Design the outer shell of an oven door on a benchtop instrument. x runs right from the hinge axis, y back from the door's face, z up from the lower hinge lug's seat.

- Hinge lugs, 16 mm wide, are welded on at x 0, at z 0 and z 358, over y 0 to 23.
- Four 10 mm posts, welded behind the face at x 85.5 and 305.5, z 72 and 272, carry the insulation. Its pan spans x 23 to 368, z 14 to 330.
- A latch plate at x 388 to 390 pivots on a stud at y 15, z 175. Its tail leaves at the bottom and swings back 27 mm there.
- An earth stud with a 4 mm collar goes at x 14, y 15, at the bottom.
- A spring plunger pushes the face with 30 N at x 380, z 185.

Neighbours stand at x -13 and 404, and at z 371. The side cover's crease, at z 33 and falling back 4 mm to z -9, must run on across the door. 2,000 a year.

The shell carries welded lugs and posts and is seen from the front, so it is 1 mm steel DC01: easy to bend and weld, then powder-coated with those pieces on.

One sheet forms top, face and bottom, with a shallow bend at z 33 that continues the neighbour's crease. Below it the face falls back 4 mm in 33, slightly steeper than the cover's 4 in 42, because the door ends 9 mm higher. Two side flanges complete a tray 406 x 358 x 25 mm. The 25 mm rim stiffens the face against the plunger's 30 N, gives the lugs about 20 mm of seat, and holds the latch stud at y 15. The side flanges stop 3 mm short of the crease and of the top, which keeps the corners free for bending.

The right flange has a 4 mm hole for the latch stud. Below it the bottom flange has a slot 6 mm wide for the 2 mm latch. It starts at y 10 and is open to the rear, because the tail swings out past the rim. A 4 mm hole in the bottom flange takes the earth stud.

The model, in build123d:

```python
"""Door skin. Here the hinge axis stands at x 106 and the lower lug's seat at z 43; y starts at the door's face."""

import math
from build123d import *

X, Y, Z = Vector(1, 0, 0), Vector(0, 1, 0), Vector(0, 0, 1)
COVER_T = 1
DOOR_LEFT, DOOR_RIGHT, DOOR_BOTTOM, DOOR_TOP, DOOR_DEPTH = 96, 502, 43, 401, 25
DOOR_CREASE = 76
DOOR_TUCK = 4
LATCH_X = 494
LATCH_PIVOT = (15, 218)
DOOR_BOND = (120, 15)
AXES, PLANES = {"X": X, "Y": Y, "Z": Z}, {"X": Plane.YZ, "Y": Plane.XZ, "Z": Plane.XY}


def rect(u0, u1, v0, v1, radius=0):
    with BuildSketch() as sketch:
        with Locations(((u0 + u1) / 2, (v0 + v1) / 2)):
            if radius:
                RectangleRounded(abs(u1 - u0), abs(v1 - v0), radius)
            else:
                Rectangle(abs(u1 - u0), abs(v1 - v0))
    return sketch.sketch.faces()


def discs(places, diameter):
    return [Face(Wire.make_circle(diameter / 2, Plane((u, v, 0)))) for u, v in places]


def outline(points, radius=0):
    """A closed polygon. A point's third number, or else radius, rounds that corner."""
    spots, rounded = [Vector(*p[:2]) for p in points], []
    for k, point in enumerate(points):
        r, here = point[2] if len(point) > 2 else radius, spots[k]
        back, ahead = (spots[k - 1] - here).normalized(), (spots[(k + 1) % len(spots)] - here).normalized()
        half = math.acos(back.dot(ahead)) / 2
        middle = here + (back + ahead).normalized() * (r / math.sin(half) - r) if r else None
        rounded.append((here + back * (r / math.tan(half)), middle, here + ahead * (r / math.tan(half))))
    edges = []
    for (start, middle, end), following in zip(rounded, rounded[1:] + rounded[:1]):
        if middle is not None:
            edges.append(Edge.make_three_point_arc(start, middle, end))
        if (following[0] - end).length > 1e-6:
            edges.append(Edge.make_line(end, following[0]))
    return [Face(Wire(edges))]


def offset_left(points, distance, closed=False):
    """A path shifted to its left."""
    spots, shifted = [Vector(*p[:2]) for p in points], []
    for k, here in enumerate(spots):
        legs = ([here - spots[k - 1]] if closed or k else []) + ([spots[(k + 1) % len(spots)] - here] if closed or k < len(spots) - 1 else [])
        first, last = Z.cross(legs[0]).normalized(), Z.cross(legs[-1]).normalized()
        spot = here + (first + last) * (distance / (1 + first.dot(last)))
        shifted.append((spot.X, spot.Y))
    return shifted


def pad(faces, axis, start, end, draft=0, mode=Mode.ADD, blend=0):
    """Extrudes a sketch along an axis, narrowing toward its end, whose edges blend rounds. Sketches read (y, z) on X, (x, z) on Y and (x, y) on Z."""
    way = AXES[axis] * math.copysign(1, end - start)
    placed = [face.moved(Pos(AXES[axis] * start) * PLANES[axis].location) for face in faces]
    placed = [face if face.normal_at().dot(way) > 0 else -face for face in placed]
    if not draft:
        return extrude(placed, amount=abs(end - start), dir=way, mode=mode)
    solids = [Solid.extrude(face, way * abs(end - start)) for face in placed]
    walls = lambda solid: [face for face in solid.faces() if abs(face.normal_at().dot(way)) < 0.5]
    solids = [solid.draft(walls(solid), Plane(AXES[axis] * start, z_dir=way), draft) for solid in solids]
    return add([solid.fillet(blend, solid.faces().sort_by(Axis((0, 0, 0), way))[-1].edges()) if blend else solid for solid in solids], mode=mode)


def pocket(faces, axis, start, end, draft=0, blend=0):
    return pad(faces, axis, start, end, draft, Mode.SUBTRACT, blend)


def folded(path, thickness, axis, start, end, radius=None):
    """A strip of bent sheet: path is one face of its section, and the metal lies to the left of it."""
    radius, other = radius or thickness, offset_left(path, thickness)
    left = [(Vector(*b) - Vector(*a)).cross(Vector(*c) - Vector(*b)).Z > 0 for a, b, c in zip(path, path[1:], path[2:])]
    near = [0, *[radius + thickness * turn for turn in left], 0]
    far = [0, *[radius + thickness * (not turn) for turn in left], 0]
    pad(outline([(*p, r) for p, r in zip(path, near)] + [(*p, r) for p, r in zip(other, far)][::-1]), axis, start, end)


def flange(corner, web, leg, thickness, axis, start, end):
    """A square flange at an outside corner: web is the way back along the sheet, leg the flange itself."""
    path = [(corner[0] + web[0] * 4 * thickness, corner[1] + web[1] * 4 * thickness), corner, (corner[0] + leg[0], corner[1] + leg[1])]
    folded(path if web[0] * leg[1] - web[1] * leg[0] < 0 else path[::-1], thickness, axis, start, end)


t = COVER_T
with BuildPart() as part:
    folded([(DOOR_DEPTH, DOOR_TOP), (0, DOOR_TOP), (0, DOOR_CREASE), (DOOR_TUCK, DOOR_BOTTOM), (DOOR_DEPTH, DOOR_BOTTOM)], t, "X", DOOR_LEFT + 2 * t, DOOR_RIGHT - 2 * t)
    for x, out in ((DOOR_LEFT, 1), (DOOR_RIGHT, -1)):
        flange((x, 0), (out, 0), (0, DOOR_DEPTH), t, "Z", DOOR_CREASE + 3, DOOR_TOP - 3)
    pocket(discs([LATCH_PIVOT], 4), "X", DOOR_RIGHT - t, DOOR_RIGHT)
    pocket(discs([DOOR_BOND], 4), "Z", DOOR_BOTTOM, DOOR_BOTTOM + t)
    pocket(rect(LATCH_X - 2, LATCH_X + 4, 10, DOOR_DEPTH + 1), "Z", DOOR_BOTTOM, DOOR_BOTTOM + t)  # for the latch's tail

result = part.part
```
